- Main plate of a six-wheel robot carrier; 50 a year, one each. Indoors.
- Datum: plan centre, x rearward, y right, mm. "Paired" means repeated through the centre.
- Castors below, M10: (±315,±205). One may push up with 800 N at a sill.
- Spring guides below, M6, flush on top: (−70,±222).
- Welded on: battery bay below, walls at y ±100 from x −300 to 300, carried on by cheeks to x −340; bulkheads above, x ±290.
- Upright scanners, radius 47, pass at (386,231), paired.
- Three leads per motor rise at x 38, y ±155, spread 32. Plugged leads pass at (−364,0) and (360,135), each in a rubber grommet for a 30 hole, bore 24.
- Units, M5: (−163,±166), (−7,±166), (70,160), (186,160), (−324,28), (−324,128), (324,±22), (324,±128). Those at (−85,±166) need air from below.
- Circuit board, M3: x 61 and 189, y −212 and −94.
- Covers, M5: (±140,±212), (±364,±70).
- Bumpers, M5: (352,−222), (372,−196), paired.
- Scanner feet, M5: (322.4,184.3), (339.3,167.4), paired.
- Battery clamp, M5: (298,±11).

The plate has to join many units at fixed places and carry castor blows, so I make it one flat sheet of S235, laser-cut, with its threads tapped in a jig. Steel also welds to the bay and bulkheads.

The 800 N at a castor acts 105 mm outside the bay's wall: 84 N m. At the rear that wall ends at x 300, so only 60 of a strip 150 wide about the castor stands on it. There, without the bulkhead's help, 8 mm of steel sees about 130 MPa against a yield of 235, which leaves room for blows up to 1.7 times as hard. It also gives the M5 screws 8 mm of thread.

The outline is 786 x 480. Round bites of radius 51 clear the scanners by 4. Slots of 56 x 30 pass the motor leads, and two 30 holes the plugged ones, whose grommets cover the cut edges. Windows of 104 x 60 let air to the two warm units. A window of 400 x 160 over the bay takes out 4 kg.

The M6 holes are countersunk, so those screws end flush. Outline and windows are chamfered by 0.3, because hands and cables meet them.

The model, in build123d:

```python
"""Deck."""

from types import SimpleNamespace
from build123d import *

AXLE_X = 38
CASTOR_X = 315
CASTOR_Y = 205
CASTOR_H = 158
DECK_L, DECK_W, DECK_T = 786, 480, 8  # about 130 MPa when a castor pushes up with 800 N at a sill
DECK_TOP = CASTOR_H + DECK_T
PIVOT_X = -206
PIVOT_D = 20
MOTOR_Y = 155
SPRING_X = -70
SPRING_Y = 222
COVER_DEPTH = 45
SIDE_COVER = SimpleNamespace(out=288, band=752, skirt=368, light=660, bracket=140, sockets=(0,))
END_COVER = SimpleNamespace(out=440, band=362, skirt=224, light=300, bracket=70, sockets=(-128, 128))
BRACKET_HOLE = 31
SCANNER_X = 386
SCANNER_Y = 231
SCANNER_BACK = 53
SCANNER_HOLE_Y = 12
SCANNER_FOOT = 78
BUMPER_HOLES = [(352, -222), (372, -196)]
BATTERY = (470, 189, 102.5)
DECK_WINDOW = (400, 160)
BATTERY_FRONT = PIVOT_X + PIVOT_D / 2
BATTERY_REAR = BATTERY_FRONT + BATTERY[0]
CLAMP_HOLES = [(BATTERY_REAR + 24, y) for y in (-11, 11)]
CHARGING_HOLE_AT, BATTERY_HOLE_AT, LEAD_HOLE = (-364, 0), (360, 135), 30  # the battery's lead comes down 30 beside the pack's way
POWER_BOARD_AT = (125, -153)
POWER_HOLES = (128, 118)
CAB_LOW = 362
PROFILE = 40
BOX_X = -95
UNITS = {
    "Motor controller": SimpleNamespace(at=(-85, -166), z=DECK_TOP, size=(140, 96, 40), ear=(78, 0)),
    "Computer": SimpleNamespace(at=(-85, 166), z=DECK_TOP, size=(140, 96, 50), ear=(78, 0)),
    "Safety controller": SimpleNamespace(at=(128, 160), z=DECK_TOP, size=(100, 96, 54), ear=(58, 0)),
    "Router": SimpleNamespace(at=(-324, 78), z=DECK_TOP, size=(56, 84, 26), ear=(0, 50)),
    "Contactor pair": SimpleNamespace(at=(324, -75), z=DECK_TOP, size=(56, 90, 55), ear=(0, 53)),
    "Isolator": SimpleNamespace(at=(324, 75), z=DECK_TOP, size=(56, 90, 40), ear=(0, 53)),
    "Control box": SimpleNamespace(at=(BOX_X, 10), z=CAB_LOW + PROFILE, size=(475, 268, 423), ear=(0, 148)),
    "Converter": SimpleNamespace(at=(290, 40), z=CAB_LOW, size=(110, 180, 70), ear=(0, 98)),
}
CLEAR = {2.5: 2.9, 3: 3.4, 4: 4.5, 5: 5.5, 6: 6.6, 8: 9, 10: 11}
EDGE_BREAK = 0.3  # chamfer on the cut edges that a hand meets, on sheet too large to tumble
CUT = Mode.SUBTRACT


def frame(origin, z, x=None):
    return Plane(origin=origin, x_dir=x, z_dir=z).location


def countersunk(m, top, depth):
    """For ISO 10642."""
    with Locations((0, 0, top)):
        CounterSinkHole(CLEAR[m] / 2, 1.12 * m, depth, 90)


def break_edges(part):
    """Chamfers a flat piece's outline, windows and slots on both faces."""
    chamfer([e for e in part.faces().filter_by(Axis.Z).edges() if not e.is_closed], EDGE_BREAK)


SCANNERS = [Rot(0, 0, a) * Pos(SCANNER_X, SCANNER_Y, 0) * Rot(0, 0, 45) for a in (180, 0)]
CASTORS = [(x, y) for x in (-CASTOR_X, CASTOR_X) for y in (-CASTOR_Y, CASTOR_Y)]
COVERS = [(name, c, Rot(0, 0, a) * frame((0, COVER_DEPTH - c.out, 0), (0, -1, 0), (1, 0, 0)))
          for name, c, a in (("Side cover", SIDE_COVER, 0), ("Rear cover", END_COVER, 90), ("Side cover", SIDE_COVER, 180), ("Front cover", END_COVER, 270))]
COVER_BRACKETS = [[at * Pos(x, CASTOR_H, 0) for x in (-c.bracket, c.bracket)] for _, c, at in COVERS]
POWER_POSTS = [(POWER_BOARD_AT[0] + i * POWER_HOLES[0] / 2, POWER_BOARD_AT[1] + j * POWER_HOLES[1] / 2) for i in (-1, 1) for j in (-1, 1)]


def unit_screws(u):
    return [(u.at[0] + k * u.ear[0], u.at[1] + k * u.ear[1]) for k in (-1, 1)]


def plan(place):
    return place.position.X, place.position.Y


threads = [*CLAMP_HOLES, *BUMPER_HOLES, *((-x, -y) for x, y in BUMPER_HOLES)]
threads += [p for u in UNITS.values() if u.z == DECK_TOP for p in unit_screws(u)]
threads += [plan(b * Pos(0, 0, -BRACKET_HOLE)) for pair in COVER_BRACKETS for b in pair]
threads += [plan(at * Pos(-SCANNER_FOOT, y, 0)) for at in SCANNERS for y in (-SCANNER_HOLE_Y, SCANNER_HOLE_Y)]
with BuildPart() as part:
    with BuildSketch():
        RectangleRounded(DECK_L, DECK_W, 12)
        with Locations(SCANNERS):
            Circle(SCANNER_BACK - 2, mode=CUT)
        RectangleRounded(*DECK_WINDOW, 15, mode=CUT)
        for u in (UNITS["Motor controller"], UNITS["Computer"]):  # air to their undersides
            with Locations(u.at):
                RectangleRounded(u.size[0] - 36, u.size[1] - 36, 15, mode=CUT)
        with Locations(CHARGING_HOLE_AT, BATTERY_HOLE_AT):
            Circle(LEAD_HOLE / 2, mode=CUT)
        with Locations((AXLE_X, -MOTOR_Y), (AXLE_X, MOTOR_Y)):  # motor cables
            SlotOverall(56, 30, rotation=90, mode=CUT)
        with Locations(CASTORS):
            Circle(CLEAR[10] / 2, mode=CUT)
        with Locations((SPRING_X, -SPRING_Y), (SPRING_X, SPRING_Y)):
            Circle(CLEAR[6] / 2, mode=CUT)
        with Locations(threads):
            Circle(2.5, mode=CUT)
        with Locations(POWER_POSTS):
            Circle(1.5, mode=CUT)
    extrude(amount=DECK_T)
    break_edges(part)
    with Locations((SPRING_X, -SPRING_Y), (SPRING_X, SPRING_Y)):
        countersunk(6, DECK_T, DECK_T)

result = part.part
```
